An unmanned aeroplane of 730 kg can come down on a parachute. Two of its four bridle legs meet at one point inside the centre wing, and this part ties them to the main spar.

All positions are from the centre of the spar's section:

- Spar: 7075 aluminium box, 70 mm fore and aft, 120 mm high. It may not be drilled.
- Both legs are 5 mm rope, spliced at a point 98 mm aft and 36 mm up.
- Pull at opening: 32 kN in all, mainly upward, once. It may not yield.
- The wing's skins leave 83 mm below. Above, they leave 76 mm over the spar's rear face, falling to 67 mm at 51 mm ahead of the centre.
- The part can be slid on from the spar's end before the ribs.
- Yearly need: 12.

As the spar can't be drilled, the lug goes right round it. It is one plate with a rectangular window that fits the spar with 0.1 mm a side for adhesive. The upward pull then bears on the spar's underside and doesn't depend on the bond.

I take 40 mm 7075-T6, the spar's own alloy, milled from plate: a laser would leave fine cracks in its edge, and wouldn't hold 0.1 mm a side. The cutter can't make sharp corners in the window, so each has a relief of 3 mm radius. The band is 40 mm wide behind the spar, 22 mm below it and 16 mm on the other two sides, and its top follows the skin where the wing gets thinner.

A 48 mm wide arm runs aft to the eye. It is milled down to 20 mm, since the rope's loops go through the eye and close over the arm. Sharp edges would cut the rope there, so the eye's and the arm's are rounded to a radius of 5 mm. Where the arm leaves the band, 23 mm from the eye, it sees 32 kN × 23 mm / 8,180 mm³ = 90 MPa, under 20% of yield. The eye is 16 mm, with 16 mm of metal on each side: 32 kN / 597 mm² = 54 MPa.

A 12 mm plate with a band 16 mm wide all round would be too weak. The pull acts 63 mm aft of the spar's rear face, and 32 kN × 63 mm = 2,016 N m tries to turn the lug round the spar. The spar's upper rear and lower front edges, 120 mm apart in height, hold it with 16.8 kN each. Just under the arm, 53 mm above the spar's underside, the rear side of such a band would bend with 16.8 kN × 53 mm − 32 kN × 8 mm = 634 N m. On 512 mm³ that is 1,240 MPa, about two and a half times the yield of 503 MPa.

So the plate is 40 mm thick, the band's rear side 40 mm wide and its lower side 22 mm, which leaves 1 mm to the skin below. The worst place is then the rear end of the lower side, where the relief leaves 19 mm. The reliefs also keep the last 3 mm of the spar's faces from bearing at each edge. With the spar bearing on the next 10 mm of its underside, the pull's lever is 71 mm, and the two edges hold with 32 kN × 71 mm / 114 mm = 19.9 kN each: (32 kN × 8 mm + 19.9 kN × 15.5 mm) / 2,407 mm³ + 19.9 kN / 760 mm² = 261 MPa, 52% of yield.

These sums for the band are rough, so the first lug gets a proof pull on a piece of spar.

The model, in FreeCAD:

```python
"""Front bridle lug."""

import math
import FreeCAD as App
import Part
from FreeCAD import Vector

BOND = 0.1  # bond line between a skin and what it lies on
SPAN_Y = 4450
JOINT_Y = 975
ROOT_LE, ROOT_CHORD, TIP_LE, TIP_CHORD = 42, 1080, -52, 670
PANEL = SPAN_Y - JOINT_Y
SKIN_WALL = 0.5
FOIL_FRONT = ((0, 0.052), (0, 0.1), (0.13, 0.15), (0.3, 0.15))
INSET = SKIN_WALL + BOND


def bezier(points, t):
    while len(points) > 1:
        points = [a + (b - a) * t for a, b in zip(points, points[1:])]
    return points[0]


def unit(z):
    return z / abs(z)


def leading_edge(y):
    return ROOT_LE + (TIP_LE - ROOT_LE) * y / PANEL


def chord(y):
    return ROOT_CHORD + (TIP_CHORD - ROOT_CHORD) * y / PANEL


def foil_run(y, back=0):
    """The aerofoil's upper front curve at y along the panel. back: how far the nose is set back."""
    run = [complex(leading_edge(y) - part * chord(y), high * chord(y)) for part, high in FOIL_FRONT]
    return [p - back for p in run[:2]] + run[2:]


SPAR_X = -202
SPAR_Z = 84
SPAR = (70, 120, 5)
BRIDLE_LUG = (SPAR_X, SPAR_Z, SPAR, (-300, 120))  # spar and eye
BRIDLE_LUG_SIZES = (40, 20, 40, 22)  # thickness of band and arm, width of the band's rear and lower sides
BRIDLE_BAND, WINDOW_RELIEF, ROPE_EDGE = 16, 3, 5  # width of the band's other sides; radii of the reliefs in the window's corners and of the edges under the rope


def foil_face():
    """The space under the upper skin at the panel's root, from the nose back to the top of the aerofoil."""
    run, root, tip = foil_run(0, INSET), foil_run(0), foil_run(PANEL)
    count = 12
    spots = []
    for t in (k / count for k in range(count + 1)):
        inward = unit(bezier([q - p for p, q in zip(run, run[1:])], t)) * 1j
        slope = ((bezier(tip, t) - bezier(root, t)) / inward).real / PANEL
        p = bezier(run, t) + inward * INSET * math.hypot(1, slope)
        spots.append(Vector(p.real, 0, p.imag))
    curve = Part.BSplineCurve()
    curve.interpolate(Points=spots, Parameters=[float(k) for k in range(count + 1)])
    sides = Part.makePolygon([spots[-1], Vector(spots[-1].x, 0, 0), Vector(spots[0].x, 0, 0), spots[0]])
    return Part.Face(Part.Wire([curve.toShape()] + sides.Edges))


def make_bridle_lug():
    """It goes round its spar, and the parachute's bridle is spliced into its eye.
    x points forward and z up; the centre of the main spar's section lies at x = -202, z = 84."""
    x, z, (wide, high, _), eye = BRIDLE_LUG
    thick, arm, aft, low = BRIDLE_LUG_SIZES
    window = wide + 2 * BOND, high + 2 * BOND
    across = Vector(0, 1, 0)

    start, end = Vector(x, -arm / 2, z), Vector(eye[0], -arm / 2, eye[1])
    along = (end - start).normalize() * 24
    side = Vector(-along.z, 0, along.x)
    slot = Part.Wire([
        Part.LineSegment(start + side, end + side).toShape(),
        Part.Arc(end + side, end + along, end - side).toShape(),
        Part.LineSegment(end - side, start - side).toShape(),
        Part.Arc(start - side, start - along, start + side).toShape(),
    ])
    lug = Part.Face(slot).extrude(across * arm)
    lug = lug.cut(Part.makeCylinder(8, arm, end, across))
    lug = lug.makeFillet(ROPE_EDGE, [e for e in lug.Edges if abs(e.CenterOfMass.y) > arm / 2 - 1])  # the eye's edges and the arm's

    band = Part.makeBox(wide + BRIDLE_BAND + aft, thick, high + BRIDLE_BAND + low,
                        Vector(x - wide / 2 - aft, -thick / 2, z - high / 2 - low))
    band = band.makeFillet(14, [e for e in band.Edges if e.BoundBox.YLength > thick - 1])
    foil = foil_face()
    band = band.common(foil.extrude(across * thick).fuse(foil.extrude(across * -thick)))
    lug = lug.fuse(band).removeSplitter()

    corner = Vector(x - window[0] / 2, -thick, z - window[1] / 2)
    opening = [Part.makeBox(window[0], 2 * thick, window[1], corner)]
    for u in (0, window[0]):
        for v in (0, window[1]):
            opening.append(Part.makeCylinder(WINDOW_RELIEF, 2 * thick, corner + Vector(u, 0, v), across))
    return lug.cut(opening[0].multiFuse(opening[1:]).removeSplitter()).removeSplitter()


result = make_bridle_lug()
Part.show(result)
```
